At the waist of a figure-shaped serving robot, a horizontal plate is welded onto a 30 mm square steel tube, centred below it, and carries the chest frame and a hanging plastic dress of 6 kg. From the tube's axis, the chest frame's foot covers 62 mm across by 92 mm front to back, with 6.6 mm holes at ±18 and ±33 mm, and passes on 90 N m of forward moment; the dress's rib lies beside it round an opening 124 by 98 mm, with 6.6 mm holes at ±75 and ±20 mm. A cable plug of 31 x 11 mm must pass up beside the foot through a grommet made for a 20 x 44 mm hole, all within a dress 210 mm wide inside, whose two seam battens leave 173 mm between them at the sides; 200 plates a year.

Both upper parts bolt down from above, and the plate's underside is hard to reach once the dress is on. The plate therefore holds the threads itself: eight M6 holes in 6 mm S235, six turns each. It is laser-cut and tapped, 172 x 100 mm with 20 mm corners, just large enough to seat the rib's outer screws.

The plate is stiff only over the tube and gives beyond it, so the 90 N m tips the chest foot about the tube's front face, 15 mm ahead of the axis. Its two rear screws, 48 mm behind that face, share 1.88 kN, or 940 N each, which is little for M6.

The grommet's slot is centred 46 mm to one side and 12 mm back, with its long side front to back. There it fits between the foot's edge at 31 mm and the rib's opening at 62 mm. A 12 mm hole in the middle lets air out of the tube during welding.

The part in CadQuery (millimetres):

```python
"""Waist plate."""

import cadquery as cq

PLATE_T = 6
GROMMET_D = 20
OVAL_L = 44  # the oval grommet's bore of 15 x 39 passes the cable plug of 31 x 11
WAIST_GROMMET = (-46, 12)
WAIST_W = 172
WAIST_D = 100
WAIST_R = 20
RIB_SCREWS = [(x, y) for x in (-75, 75) for y in (-20, 20)]
FOOT_SCREWS = [(x, y) for x in (-18, 18) for y in (-33, 33)]
WAIST_TAPS = {6: FOOT_SCREWS + RIB_SCREWS}

VENT_D = 12  # lets the welding air out of the tube

plate = (
    cq.Workplane("XY")
    .box(WAIST_W, WAIST_D, PLATE_T, centered=(True, True, False))
    .edges("|Z")
    .fillet(WAIST_R)
    .faces(">Z")
    .workplane(origin=(0, 0, PLATE_T))
    .pushPoints([WAIST_GROMMET])
    .slot2D(OVAL_L, GROMMET_D, 90)
    .cutThruAll()
)
for hole, places in {VENT_D: [(0, 0)], **WAIST_TAPS}.items():
    plate = (
        plate.faces(">Z")
        .workplane(origin=(0, 0, PLATE_T))
        .pushPoints(places)
        .hole(hole)
    )

result = plate
```
